Inside a robot's hollow arm, a bought clamp holds three cables and an air hose. This bracket hangs it from a small cover on the arm's side.

Datum: the middle of the cover's inner face; x along the arm, depth inward.
- The cover has two 5.5 mm holes at x = ±8.
- The bracket passes an opening 44 × 22 mm in the arm's wall, 8 mm thick.
- The clamp's centre is at x = 50, depth 42. It is 62 mm long depthwise and 20 wide; its M5 screws are 25 mm to either side of centre, depthwise.
- Clamp and bracket go in together, already closed on the cables, through a mouth 76 mm wide, depthwise.
- Cables may be tugged along x with 100 N.

Quantity: 150 a year.

One flat plate, standing edge-on to the cover, reaches the clamp without a bend or a weld. A 32 mm tongue goes through the opening with 6 mm to spare at each end, and its edge is tapped for the two cover screws.

Those edge threads set the thickness. In 9.53 mm plate, M5 has 2.3 mm of metal on either side; 6 mm plate would leave 0.5. The tug is nothing by comparison: 4.2 N m gives under 3 MPa in the tongue.

Beside the tongue the plate steps back to 10.5 mm depth, so it clears the 8 mm wall. It ends at 71 mm depth, and the clamp at 73, so the pair passes the 76 mm mouth.

The S235 blank is laser-cut, drilled and tapped in a jig, and tumbled so that it can't cut the cables. It is zinc plated, since nobody will repaint it in there.

CAD program (build123d, mm):

```python
"""Clamp plate, drawn flat: x as in the brief, depth along -Y, and the brief's datum at half the plate's thickness, z = 4.765."""

from collections import namedtuple
from math import asin, atan2, cos, hypot, pi, sin
from build123d import *

DRAFT = 1.5
LEAD_IN = 0.8
EDGE_BREAK = 0.5
PITCH = {3: 0.5, 4: 0.7, 5: 0.8, 6: 1, 8: 1.25, 10: 1.5, 12: 1.75, 16: 2, 20: 2.5}
TAP_DRILL = {3: 2.5, 4: 3.3, 5: 4.2, 6: 5, 8: 6.8, 10: 8.5, 12: 10.2, 16: 14, 20: 17.5}
Y = Vector(0, 1, 0)
Z = Vector(0, 0, 1)
ROUND = "round"
Drill = namedtuple("Drill", "at way d depth tap thread ream sink", defaults=(0, 0, False, 0))
Rim = namedtuple("Rim", "name plane face hole size", defaults=(False, EDGE_BREAK))


def tapped(at, way, size, length, spare=5):
    """A blind thread for a screw that goes in by length; the drill goes spare pitches deeper."""
    return Drill(Vector(at), way, TAP_DRILL[size], length + spare * PITCH[size], size, length + 2 * PITCH[size])


def tapped_through(at, way, size, wall):
    return Drill(Vector(at), way, TAP_DRILL[size], wall + 4 * PITCH[size], size, wall + 2 * PITCH[size])


def outline(*rows):
    """A face, counter-clockwise. A row is a corner (x, y), a rounded one (x, y, r), or a circle that it wraps (x, y, r, ROUND)."""
    wraps = [row[2] if len(row) == 4 else 0 for row in rows]
    ways = []
    for a, b, ra, rb in zip(rows, rows[1:] + rows[:1], wraps, wraps[1:] + wraps[:1]):
        ways.append(atan2(b[1] - a[1], b[0] - a[0]) - asin((rb - ra) / hypot(b[0] - a[0], b[1] - a[1])))
    bends = []
    for row, wrap, come, go in zip(rows, wraps, ways[-1:] + ways[:-1], ways):
        centre, r, turn = Vector(row[:2]), wrap, (go - come) % (2 * pi)
        if not wrap:
            turn = (turn + pi) % (2 * pi) - pi
            r = (row[2] if len(row) == 3 else 0) * (1 if turn > 0 else -1)
            centre += Vector(-sin(come + turn / 2), cos(come + turn / 2)) * (r / cos(turn / 2))
        bends.append([centre + Vector(sin(a), -cos(a)) * r for a in (come, come + turn / 2, come + turn)])
    edges = []
    for bend, following in zip(bends, bends[1:] + bends[:1]):
        if (bend[0] - bend[2]).length > 1e-6:
            edges.append(Edge.make_three_point_arc(*bend))
        edges.append(Edge.make_line(bend[2], following[0]))
    return Face(Wire(edges))


def disc(r, at=(0, 0)):
    return Face(Wire.make_circle(r, Plane(origin=(*at, 0))))


def prism(face, z0, z1, plane=Plane.XY, edge=0):
    """The face from z0 to z1 along the plane's normal, without draft; edge rounds both ends."""
    with BuildPart() as p:
        extrude(plane.offset(z0) * face, amount=z1 - z0, dir=plane.z_dir)
        if edge:
            ends = p.edges().group_by(Axis(plane.origin, plane.z_dir))
            fillet(ends[0] + ends[-1], edge)
    return p.part


def boss(face, z0, z1, edge=0, taper=DRAFT, plane=Plane.XY):
    """The face at z0, drawn out to z1 along the plane's normal with draft; edge rounds that end."""
    way, root = plane.z_dir * (1 if z1 > z0 else -1), plane.offset(z0)
    with BuildPart() as p:
        extrude(root * face, amount=abs(z1 - z0), dir=way)
        draft([f for f in p.faces() if abs(f.normal_at().dot(way)) < 0.5], Plane(root.origin, z_dir=way), taper)
        if edge:
            fillet(p.edges().group_by(Axis(root.origin, way))[-1], edge)
    return p.part


def turned(rows, plane=Plane.XY):
    """A solid of revolution about the plane's normal, from rows (diameter, z)."""
    section = Face(Wire.make_polygon([(d / 2, 0, z) for d, z in rows]))
    return plane * Solid.revolve(section, 360, Axis.Z)


def seat_cuts(seats):
    """Each seat's cut; that of a fit starts with its lead-in."""
    cuts = []
    for s in seats:
        mouth = [(0, 0), (s.d + 2 * LEAD_IN, 0), (s.d, LEAD_IN)] if s.fit else [(0, 0), (s.d, 0)]
        cuts.append(turned(mouth + [(s.d, s.depth), (0, s.depth)], Plane(s.at, z_dir=s.way)))
    return cuts


def drill_size(hole):
    """A reamed hole is drilled under its size."""
    return hole.d - (0.2 if hole.d <= 13 else 0.5) if hole.ream else hole.d


def drill_cuts(holes):
    """Each hole with the drill's point; threads are plain, at the major diameter."""
    cuts = []
    for h in holes:
        mouth = [(0, -0.3), (h.tap, -0.3), (h.tap, h.thread), (h.d, h.thread)] if h.tap else [(0, -0.3), (h.d, -0.3)]
        if h.sink:
            mouth[1:2] = [(h.sink + 0.6, -0.3), (h.tap or h.d, (h.sink - (h.tap or h.d)) / 2)]
        floor = [(h.d, h.depth), (drill_size(h), h.depth)] if h.ream else [(h.d, h.depth)]
        cuts.append(turned([*mouth, *floor, (0, h.depth + 0.3 * drill_size(h))], Plane(h.at, z_dir=h.way)))
    return cuts


def slot_face(slot):
    ends = [(way * (slot.long - slot.wide) / 2, 0, slot.wide / 2, ROUND) for way in (1, -1)]
    return Plane(slot.at, x_dir=slot.along, z_dir=slot.way), outline(*ends)


def slot_mouth(slot):
    return Rim("dowel slot", *slot_face(slot), True)


def rim_cut(rim):
    """What the chamfer takes off."""
    wider, deep = Face(rim.face.outer_wire().offset_2d(rim.size)), 2 * rim.size
    if rim.hole:
        return boss(wider, 0, deep, taper=45, plane=rim.plane)
    return prism(Face(wider.outer_wire().offset_2d(rim.size)), 0, deep, rim.plane) - boss(wider, deep, 0, taper=45, plane=rim.plane)


def machined(casting, seats, holes=(), slots=(), rims=()):
    with BuildPart() as p:
        add(casting)
        for cut in seat_cuts(seats):
            add(cut, mode=Mode.SUBTRACT)
        slotted = [prism(face, 0, slot.depth, plane) + rim_cut(slot_mouth(slot)) for slot in slots for plane, face in [slot_face(slot)]]
        if cuts := [*drill_cuts(holes), *slotted, *map(rim_cut, rims)]:
            add(cuts, mode=Mode.SUBTRACT)
    return p.part


FORE_HUB = 74
HATCH_AT = (55, 104)
CLAMP_SCREWS = [(-25, 0), (25, 0)]
FORE_CLAMP = (105, 28)
TONGUE, TONGUE_SCREWS = 32, [(-8, 0), (8, 0)]  # the plate's end in the opening of the arm's wall: its width, and the places of the cover's screws
CLAMP_ON_PLATE = (FORE_CLAMP[0] - HATCH_AT[0], FORE_CLAMP[1] - FORE_HUB + 4)
Flat = namedtuple("Flat", "thick rows holes windows", defaults=((), ()))
CLAMP_PLATE = Flat(9.53, [(TONGUE / 2, 0), (-TONGUE / 2, 0), (-TONGUE / 2, -24, 10), (38, -71, 5), (61, -71, 3), (61, -10.5, 3), (TONGUE / 2, -10.5, 2)])


def clamp_plate_holes():
    (x, y), thick = CLAMP_ON_PLATE, CLAMP_PLATE.thick
    return [*[tapped((*p, thick / 2), -Y, 5, 8) for p in TONGUE_SCREWS], *[tapped_through((x, y + a, thick), -Z, 5, thick) for a, _ in CLAMP_SCREWS]]


flat = CLAMP_PLATE
holes = clamp_plate_holes()
rims = ()

with BuildPart() as p:
    extrude(outline(*flat.rows) if isinstance(flat.rows, list) else disc(flat.rows / 2), amount=flat.thick, dir=Z)
    for cut in [*[disc(d / 2, (x, y)) for x, y, d in flat.holes], *[outline(*rows) for rows in flat.windows]]:
        extrude(cut, amount=flat.thick, dir=Z, mode=Mode.SUBTRACT)

result = machined(p.part, (), holes, rims=rims)
```
